Each side of a grey carrier gets a bright line that frames the scanner's slot and then runs on to the rear. Both sides together need 400 lines a year, and they should be one part.

The side panels are flat, from 312 mm ahead of the drive axle to 318 mm behind it. The slot lies between 197 and 229 mm above the floor and is open to the front. Its rear end slants, from 140 mm ahead of the axle at the top to 125 mm ahead at the bottom. Nothing may reach into the slot, where a laser looks out. On the right panel a screen's frame comes down to 175 mm height, from 33 mm ahead of the axle to 303 mm behind, and the line has to pass below it. People brush past, so it should stand out by less than 2 mm.

The line is a single flat piece, laser cut from 1.21 mm aluminium sheet and anodised to stay bright. One piece keeps both corners sharp, with no joints to align.

It is 4 mm wide. It starts at the panel's front edge and runs along the top of the slot, just above the opening. It then follows the slot's slanted end and carries the same slant on below the slot, down to 160 mm. From there it runs level to the panel's rear edge. Its top edge is then at 164 mm, 11 mm below the screen's frame.

The inner edge lies exactly on the slot's edge, so the view stays free. A strip this narrow has no room for screws, so it is bonded and has no holes. Because it is flat and has no front or back, the same piece turned over fits the other side.

CAD program (CadQuery, mm):

```python
"""Side strip. The bright moulding along the slot and down the side.

Drawn flat: x runs rearward from the drive axle, y up from the floor.
"""

from math import cos, radians, tan
import cadquery as cq

STRIP = 1.21
SEAM_FRONT = -312
SEAM_REAR = 318
SLOT_Z1 = 229
SLOT_END, SLOT_SLANT = -140, 25
STRIP_W, STRIP_Z = 4, 160


def slant_y(z):
    """The slanted end of the scanner slot."""
    return SLOT_END + (SLOT_Z1 - z) * tan(radians(SLOT_SLANT))


shift = STRIP_W / cos(radians(SLOT_SLANT))
low, high = STRIP_Z + STRIP_W, SLOT_Z1 + STRIP_W
result = (
    cq.Workplane("XY")
    .polyline([
        (SEAM_FRONT, SLOT_Z1),
        (SLOT_END, SLOT_Z1),
        (slant_y(STRIP_Z), STRIP_Z),
        (SEAM_REAR, STRIP_Z),
        (SEAM_REAR, low),
        (slant_y(low) + shift, low),
        (slant_y(high) + shift, high),
        (SEAM_FRONT, high),
    ])
    .close()
    .extrude(STRIP)
)
```
